Four battery packs, each 64 x 205 x 90 mm and 2.55 kg, stand two wide and two high in a drone's bay, on a 2 mm pad over a plywood floor, and one of these parts at either end keeps them from sliding lengthwise. Two straps over the packs hold them down. From the packs' end face and the floor's top, two M4 threads in the floor lie 16 mm out and 44 mm apart, to be reached from above, and there is room for 28 mm of length and 121 mm of height. If the drone is held nose down, all 100 N of the packs rests on one stop, half from each layer; pack length varies by a millimetre or two, and 120 stops are needed a year.

The stop has to catch both layers, and the upper one starts 92 mm above the floor. An upright of 115 mm overlaps it by 23 mm. The upper layer's centre is 137 mm up, so nose down it leans on the upright's top edge, and the straps keep it from tipping over. I cut a 60 mm wide strip of 2.5 mm 5052-H32 on the laser and bend it once, with a 2.5 mm inside radius, which this alloy takes without cracking.

The foot is 26 mm long and points away from the packs. Its two slots, 9 x 4.4 mm, let the stop slide by 5 mm in all, so it can be set tight against the packs.

Nose down, the two layers bend the root with about 8.0 N m. The foot is weakest across the slots, where 53 mm³ is left: 150 MPa, against a yield of about 190. That is enough, though not generous. Holes of 26 and 38 mm lighten the upright where the moment is smaller. The part is anodised.

CAD program (CadQuery, mm):

```python
"""Battery stop. Its upright stands on y = 0; the slots in its foot let it be set tight against the packs."""

import cadquery as cq

STOP_T, STOP_W, STOP_H, STOP_FOOT, STOP_SCREW = 2.5, 60, 115, 26, (22, 16)  # screw from the middle and from the pack

STOP_HOLES = [(x, STOP_SCREW[1]) for x in (-STOP_SCREW[0], STOP_SCREW[0])]

stop = (
    cq.Workplane("YZ")
    .moveTo(STOP_FOOT, 0)
    .lineTo(2 * STOP_T, 0)
    .tangentArcPoint((0, 2 * STOP_T), relative=False)
    .lineTo(0, STOP_H)
    .lineTo(STOP_T, STOP_H)
    .lineTo(STOP_T, 2 * STOP_T)
    .tangentArcPoint((2 * STOP_T, STOP_T), relative=False)
    .lineTo(STOP_FOOT, STOP_T)
    .close()
    .extrude(STOP_W / 2, both=True)
)
stop = stop.cut(cq.Workplane("XY").pushPoints(STOP_HOLES).slot2D(9, 4.4, 90).extrude(STOP_T))
for d, z in ((26, 45), (38, 86)):
    stop = stop.cut(cq.Workplane("XZ").center(0, z).circle(d / 2).extrude(-STOP_T))

result = stop
```
